Cell builders run their own gas hose and welding lead along the outside of our welding robot. Give them a fixed point to strap these to, the same at five places on the arm.

Each place is a flat painted steel or cast face with two M4 threads, 40 mm apart. On the tightest seat one side edge lies 9 mm from the line of the threads, and the shortest seat runs 6 mm past the outer one. Hose and lead lie across the line of the two threads. Ordinary straps, up to 10 mm wide and 2 mm thick, must go round under them and be threaded by hand. Allow for a 100 N pull away from the face when a hose snags.

There is spatter and dust about. With five to a robot we need 2,000 a year.

A small bridge does this: the strap goes under it, and hose and lead lie on top. They run the same way as the opening beneath, so the strap comes out under them and is led slantwise over them to the other side of the bridge, as on the rung of a cable ladder. It is a strip of 1.5 mm mild steel, 16 mm wide and 50 mm long, laser-cut, bent and painted. Hose, lead and strap bear on its cut edges, which would chafe them if left sharp. So all edges of the flat blank are broken by 0.3 mm, on both faces, before it is bent and painted. The program notes this and leaves it undrawn.

The bridge leaves 11 mm of height beneath, enough to push a strap through by hand. Its flanks slope at 60°, so the opening is 27 mm wide at the foot and 14 mm under the crown, which takes a 10 mm strap. The bends have a 2 mm inner radius.

The feet have 4.5 mm holes at 40 mm and end 5 mm past them, so the piece stays inside every seat. The M4 button heads clear the bends.

A pull of 100 N at the middle of the crown gives at most 100 x 40 / 4 = 1,000 N mm, if the screws hold the feet like hinges. On a section modulus of 16 x 1.5² / 6 = 6 mm³ that is 170 MPa, under the steel's yield of 235 MPa.

The part in build123d (millimetres):

```python
"""Saddle. The user's gas hose and welding lead are strapped to it."""

import math
from functools import cache
from typing import NamedTuple
from build123d import *

PITCH = {3: 0.5, 4: 0.7, 5: 0.8, 6: 1, 8: 1.25, 10: 1.5, 12: 1.75, 14: 2, 16: 1.5}
TAP_DRILL = {3: 2.5, 4: 3.3, 5: 4.2, 6: 5, 8: 6.8, 10: 8.5, 12: 10.2, 14: 12, 16: 14.5}
CLEARANCE = {3: 3.4, 4: 4.5, 5: 5.5, 6: 6.6, 8: 9, 10: 11, 12: 13.5, 14: 15}
EDGE_BREAK = 0.3  # all cut edges are broken by so much, on both faces, before bending and painting; it stays undrawn
LEAD_IN = 0.5
SEAL_LEAD, SEAL_ANGLE = 2.5, 30  # taper at the mouth of a bore that an O-ring enters: length, and angle from the axis
SADDLE_RISE, SADDLE_HALF, SADDLE_PITCH, SADDLE_WIDTH, SADDLE_T, SADDLE_BEND = 11, 25, 40, 16, 1.5, 2
WAY = {"+X": Vector(1, 0, 0), "-X": Vector(-1, 0, 0), "+Y": Vector(0, 1, 0), "-Y": Vector(0, -1, 0), "+Z": Vector(0, 0, 1), "-Z": Vector(0, 0, -1)}


def point(axis, station, at=(0, 0)):
    u, v = at[:2]
    return Vector({"X": (station, u, v), "Y": (u, station, v), "Z": (u, v, station)}[axis[-1]])


def across(axis, station):
    return {"X": Plane.YZ.offset(station), "Y": Plane.XZ.offset(-station), "Z": Plane.XY.offset(station)}[axis[-1]]


def circle_of(count, d, start=0, at=(0, 0)):
    turns = [math.radians(start + 360 * k / count) for k in range(count)]
    return [(at[0] + d / 2 * math.cos(t), at[1] + d / 2 * math.sin(t)) for t in turns]


def flipped(points, su=1, sv=1):
    return [(su * p[0], sv * p[1], *p[2:]) for p in points]


def anticlockwise(points):
    return sum(a[0] * b[1] - b[0] * a[1] for a, b in zip(points, points[1:] + points[:1])) > 0


def outline(points, bevel=False):
    """A sketch through the corners, each rounded (or chamfered) by its third number."""
    points = points if anticlockwise(points) else points[::-1]
    with BuildSketch() as sketch:
        Polygon(*[p[:2] for p in points], align=None)
        for u, v, size in [p for p in points if p[2:] and p[2]]:
            (chamfer if bevel else fillet)(sketch.vertices().sort_by_distance((u, v, 0))[0], size)
    return sketch.sketch


def shape_of(*parts):
    """One sketch of outlines and of circles (diameter, centre)."""
    with BuildSketch() as sketch:
        for part in parts:
            if isinstance(part, tuple):
                with Locations(part[1][:2]):
                    Circle(part[0] / 2)
            else:
                add(outline(part) if isinstance(part, list) else part)
    return sketch.sketch


def prism(axis, span, *parts, edge=0):
    """A sketch extruded over a span, with the edges of both ends rounded."""
    with BuildPart() as body:
        extrude(across(axis, span[0]) * shape_of(*parts), span[1] - span[0], dir=WAY["+" + axis])
        if edge:
            ends = body.edges().group_by({"X": Axis.X, "Y": Axis.Y, "Z": Axis.Z}[axis])
            fillet(ends[0] + ends[-1], edge)
    return body.part


def revolved(profile):
    return solid_of_revolution(tuple(profile))


@cache
def solid_of_revolution(profile):
    with BuildPart() as body:
        revolve(Plane.XZ * outline([(p[0] / 2, *p[1:]) for p in profile], bevel=True), Axis.Z)
    return body.part


def pad(axis, span, *parts, edge=0):
    add(prism(axis, span, *parts, edge=edge))


def cut(*solids):
    add(list(solids), mode=Mode.SUBTRACT)


def tube(bore, d, z0, z1, edge=0):
    return [(bore, z0), (d, z0, edge), (d, z1, edge), (bore, z1)]


class Bore(NamedTuple):
    """A machined hole from its mouth inward. Kinds: drill, blind (with the drill's point), sink (flat floor), ream, tap, nut (tapped through), port (the same, fine, for a taper plug), seat (bored, with a lead-in), seal (with a taper for an O-ring), relief (with neither)."""
    at: Vector
    along: Vector
    d: float
    depth: float
    kind: str

    @property
    def pitch(self):
        return PLUG_PITCH if self.kind == "port" else PITCH[self.d]

    @property
    def drilled(self):
        return self.depth + 3 * self.pitch if self.kind == "tap" else self.depth

    @property
    def lead_in(self):
        """Width and length."""
        return (SEAL_LEAD * math.tan(math.radians(SEAL_ANGLE)), SEAL_LEAD) if self.kind == "seal" else (LEAD_IN, LEAD_IN)

    def profile(self):
        if self.kind == "tap":
            return [(0, 0), (self.d, 0), (self.d, self.depth), (TAP_DRILL[self.d], self.depth), (TAP_DRILL[self.d], self.drilled), (0, self.drilled)]
        if self.kind == "blind":
            return [(0, 0), (self.d, 0), (self.d, self.depth), (0, self.depth + 0.3 * self.d)]
        if self.kind in ("seat", "seal"):
            return [(0, 0), (self.d + 2 * self.lead_in[0], 0), (self.d, self.lead_in[1]), (self.d, self.depth), (0, self.depth)]
        return tube(0, self.d, 0, self.depth)


def bores(kind, axis, span, d, *spots):
    along = WAY[("+" if span[1] > span[0] else "-") + axis]
    return [Bore(point(axis, span[0], at), along, d, abs(span[1] - span[0]), kind) for at in spots or [(0, 0)]]


def drill(holes):
    for kinds in (("seat", "seal"), ("relief", "sink"), ("drill", "blind", "ream"), ("tap", "nut", "port")):
        if tools := [Plane(h.at, z_dir=h.along) * revolved(h.profile()) for h in holes if h.kind in kinds]:
            cut(*tools)


PLUG_PITCH = 1


def plate(axis, span, shape, holes):
    with BuildPart() as piece:
        pad(axis, span, shape)
        drill(holes)
    return piece.part


SADDLE_SLOPE, SADDLE_FOOT = 60, 13.5
SADDLE_CROWN = SADDLE_FOOT - SADDLE_RISE / math.tan(math.radians(SADDLE_SLOPE))

shift, inner, outer = SADDLE_T * math.tan(math.radians(SADDLE_SLOPE / 2)), SADDLE_BEND, SADDLE_BEND + SADDLE_T
half = [(SADDLE_CROWN, SADDLE_RISE, inner), (SADDLE_FOOT, 0, outer), (SADDLE_HALF, 0), (SADDLE_HALF, SADDLE_T),
        (SADDLE_FOOT + shift, SADDLE_T, inner), (SADDLE_CROWN + shift, SADDLE_RISE + SADDLE_T, outer)]
holes = bores("drill", "Z", (SADDLE_T, 0), CLEARANCE[4], *circle_of(2, SADDLE_PITCH))

result = plate("Y", (-SADDLE_WIDTH / 2, SADDLE_WIDTH / 2), half + flipped(half[::-1], -1), holes)
```
